A rocking tray for a blood bag rolls 12 degrees each way about a 12 mm shaft, and this part ties tray to shaft. Taking the shaft's axis as datum, the part sits between two shims 40.2 mm apart, the fork's floor is 12 mm below the axis, and the underside of the tray's 6 mm plate is 22 mm above it and may be drilled to suit. Tray and bag weigh about 3.3 kg, the motor can put 7 N m through the shaft at its peak and reverses at every swing, so no play may develop. One goes into each of 150 instruments a year.

Reversing torque would work a set screw loose, so a 4 mm spring pin crosses hub and shaft. The pin is 18 mm long, and its shorter end sits 2 mm deep in the hub, of which the pin's chamfer takes about 0.75 mm. At 7 N m it presses there with 7,000 / 12 = 583 N on 4 x 1.25 mm of aluminium, or 117 MPa, about two fifths of 6061-T6's yield.

The hub is 40 mm long and leaves 0.2 mm between the shims. Below the bore its corners are cut away. A square block of the same width and depth would come within 0.2 mm of the fork's floor at 12 degrees, and this one keeps about 1.5 mm.

Above the shaft it narrows to a 14 mm neck that ends flat under the tray's plate. Two M5 threads, 22 mm apart along the axis and 10 mm deep, hold the plate and stop short of the bore.

The section is constant, so it is milled along the axis together with the bore, and tapped in a jig.

The model, in FreeCAD:

```python
"""Roll hub."""

import FreeCAD as App
import Part
from FreeCAD import Vector

TRAY_Z = 22
PIVOT_D = 12
PIVOT_HALF = 20
PIN_D = 4
HUB_HALF, HUB_LOW, HUB_SCREWS = 12, -9.5, [(0, -11), (0, 11)]


def mirrored(half):
    """The whole of an outline that is symmetric about u = 0."""
    return [*half, *[(-u, v) for u, v in reversed(half)]]


def turned(outside):
    """Revolves about z. The list is (radius, z) and starts and ends on the axis."""
    points = [Vector(r, 0, z) for r, z in outside]
    face = Part.Face(Part.makePolygon([*points, points[0]]))
    return face.revolve(Vector(0, 0, 0), Vector(0, 0, 1), 360)


THREAD_PITCH = {2: 0.4, 2.5: 0.45, 3: 0.5, 4: 0.7, 5: 0.8, 6: 1, 8: 1.25}
TAP_DRILL = {2: 1.6, 3: 2.5, 4: 3.3, 5: 4.2, 6: 5, 8: 6.8}


def tapped(points, z, size, length):
    """The room that drill and tap take, down from z."""
    d = TAP_DRILL[size]
    depth = length + 2 * THREAD_PITCH[size]
    room = turned([
        (0, 0),
        (size / 2, 0),
        (size / 2, -length),
        (d / 2, -length),
        (d / 2, -depth),
        (0, -depth - 0.3 * d),
    ])
    return [room.translated(Vector(x, y, z)) for x, y in points]


HUB_SECTION = mirrored([(6, HUB_LOW), (HUB_HALF, -4), (HUB_HALF, 3), (7, 8), (7, TRAY_Z)])

points = [Vector(x, -PIVOT_HALF, z) for x, z in HUB_SECTION]
hub = Part.Face(Part.makePolygon([*points, points[0]])).extrude(Vector(0, 2 * PIVOT_HALF, 0))

corners = [
    e for e in hub.Edges
    if abs(abs(e.CenterOfMass.x) - 7) < 0.01 and abs(e.CenterOfMass.z - 8) < 0.01
]
hub = hub.makeFillet(5.5, corners)

pivot = Part.makeCylinder(PIVOT_D / 2, 60, Vector(0, -30, 0), Vector(0, 1, 0))
pin = Part.makeCylinder(PIN_D / 2, 2 * HUB_HALF + 2, Vector(HUB_HALF + 1, 0, 0), Vector(-1, 0, 0))

result = hub.cut([pivot, pin, *tapped(HUB_SCREWS, TRAY_Z, 5, 10)])
Part.show(result)
```
